Our test press crushes 50 mm cylinders between loose square plates, 60 mm wide. Design the platen that carries the lower plate on the jack's ram.

Heights start at the floor of a bore in the ram's top. The bore is 20 mm across and 14 mm deep, with an M10 thread going on 15 mm below. The ram is 33 mm across. Two spring brackets, 3 mm thick, bear against the platen's underside at 20 mm; each has a 4.5 mm hole, 41 mm from the axis, and pulls down with up to 170 N.

The columns leave 145 mm between them. The platen takes 57 kN at worst, sees grit daily, and must come off by hand so that the jack can be serviced. The operator needs a way to centre plates, or a bare specimen, by eye. 150 a year.

Load and fastening take separate paths. A 19.95 mm neck stands on the bore's floor and carries 57 kN at about 280 MPa on its end face; the M10 stud below only keeps the platen from tipping or lifting off, since the springs pull it down onto the ram. The whole piece therefore unscrews by hand.

The disc is 100 mm across, which covers the 60 mm plate's corners and leaves 22.5 mm to each column. At 17 mm thick it has room for M4 threads, 9 mm deep, for the brackets. A 2 mm radius joins neck and disc, where the load turns inwards.

Three fine rings are cut in the top: 51 mm for a bare specimen, 61 mm for the plate's sides and 85 mm for its corners.

Turned in one piece from 42CrMo4, hardened against grit, the top ground flat, then blackened.

The model, in CadQuery:

```python
"""Lower platen; z = 0 is the disc's underside, 20 mm above the floor of the ram's bore."""

from math import radians, tan
import cadquery as cq

FIT = 0.05
PLATEN_D = 100
LOWER_T = 17
NECK_D = 20
NECK_L = 6
NECK_IN, STUD_D, STUD_L = 14, 10, 12.5  # the neck bears on the floor of the ram's bore; the stud only keeps the platen on
RINGS, RING_W, RING_DEPTH = (51, 61, 85), 1, 0.3  # they centre the specimen, and a bearing plate by its sides and corners
BRACKET_SCREW = 41


def drill_point(d):
    """Length of a 118 degree point."""
    return d / 2 / tan(radians(59))


LOWER_HOLES = [(s * BRACKET_SCREW, 0, 0) for s in (-1, 1)]


def turn(*outline):
    """Revolves an outline of (diameter, z) about the z axis."""
    points = [(d / 2, z) for d, z in outline]
    return cq.Workplane("XZ").polyline(points).close().revolve(360, (0, 0, 0), (0, 1, 0))


def drill(d, depth, tap, tap_depth):
    """Drilled hole with its point; thread at the major diameter."""
    return turn((0, -0.5), (tap, -0.5), (tap, tap_depth), (d, tap_depth), (d, depth), (0, depth + drill_point(d)))


def centring_rings(diameters, z):
    return (
        cq.Workplane("XZ")
        .pushPoints([(d / 2, z + RING_W / 2 - RING_DEPTH) for d in diameters])
        .circle(RING_W / 2)
        .revolve(360, (0, 0, 0), (0, 1, 0))
    )


d, end = NECK_D - FIT, -NECK_L - NECK_IN
piece = turn(
    (0, end - STUD_L), (STUD_D - 2, end - STUD_L), (STUD_D, end - STUD_L + 1), (STUD_D, end - 2.5),
    (STUD_D - 2.2, end - 2.5), (STUD_D - 2.2, end), (d - 1, end), (d, end + 0.5), (d, 0),
    (PLATEN_D - 1.6, 0), (PLATEN_D, 0.8), (PLATEN_D, LOWER_T - 0.8), (PLATEN_D - 1.6, LOWER_T), (0, LOWER_T),
)
piece = (
    piece.edges("%CIRCLE")
    .filter(lambda edge: abs(2 * edge.radius() - d) < 0.01 and abs(edge.Center().z) < 0.01)
    .fillet(2)
)
piece = piece.cut(centring_rings(RINGS, LOWER_T))
for at in LOWER_HOLES:
    piece = piece.cut(drill(3.3, 11, tap=4, tap_depth=9).translate(at))

result = piece
```
